A contact arm carries 160 A in each pole of a 1000 V DC breaker and swings open to break up to 20 kA. Datum (mm): its pivot, contacts closed; x towards the contact, y away from the panel.
- Pivot pin: Ø4. Carrier: slot 5.2 wide, with a sill at y −5 from x 9.
- Contact piece: 5×10×2.5, centred at x 52, its back at y −6.
- Contact spring: Ø7.5, pushing 81 N at x −13.5, y −3.
- Two braids, 7.2×6, welded to the flanks behind the pivot.
- Motion: 31.5° with the carrier, and up to 9° within it.
- It passes an 8 wide slot in a wall and notches in steel plates that narrow to 9.2.
- Upper arc runner: its toe is at radius 62, beside the open arm's end. The arc must jump across.
- Loss: the whole breaker may lose 20 W.
- Volume: 100,000 a year.

Copper keeps the loss down: 65 mm of 50 mm² from braid to contact has 0.022 mΩ, or 0.6 W. The arm is blanked from 5 mm sheet and stands on edge, 10 mm high. So it passes the 8 mm slot with 1.5 mm a side.

All the current passes the pivot hole, so the arm swells to 14 mm there. Less the 4.1 mm hole, that leaves 9.9 × 5 = 49.5 mm².

The spring's 81 N at 13.5 mm gives 81 × 13.5 / 52 = 21 N at the contact. The tail runs on to 22.5 mm, to give the braids a flank to be welded to.

The contact's seat is a blanked edge, which is never quite flat. It gets 0.25 mm of extra stock and is ground, so that the braze fills evenly. The nose reaches 59 mm radius, about 3 mm from the upper runner. Silver plating keeps the joints clean.

The part in CadQuery (millimetres):

```python
"""Moving arm."""

import cadquery as cq

ARM_L = 52
ARM_T = 5

stock = 0

# (x, y) or, for a rounded corner, (x, y, radius)
corners = [
    (-22.5, -3, 1.5), (-8.5, -3, 2.5), (-4, -7, 4), (4, -7, 4), (7, -5, 2.5), (ARM_L - 9, -5, 2.5), (ARM_L - 6, -6 - stock, 2.5),
    (ARM_L + 5.5, -6 - stock), (ARM_L + 7.5, -1, 2.5), (ARM_L + 3, 5, 4), (7, 5, 2.5), (4, 7, 4), (-19, 7, 2.5),
]

p = cq.Workplane("XY").polyline([c[:2] for c in corners]).close().extrude(ARM_T / 2, both=True)
for x, y, r in (c for c in corners if len(c) == 3):
    p = p.edges("|Z").edges(cq.selectors.NearestToPointSelector((x, y, 0))).fillet(r)

p = p.faces(">Z").workplane(origin=(0, 0, 0)).hole(4.1)

result = p
```
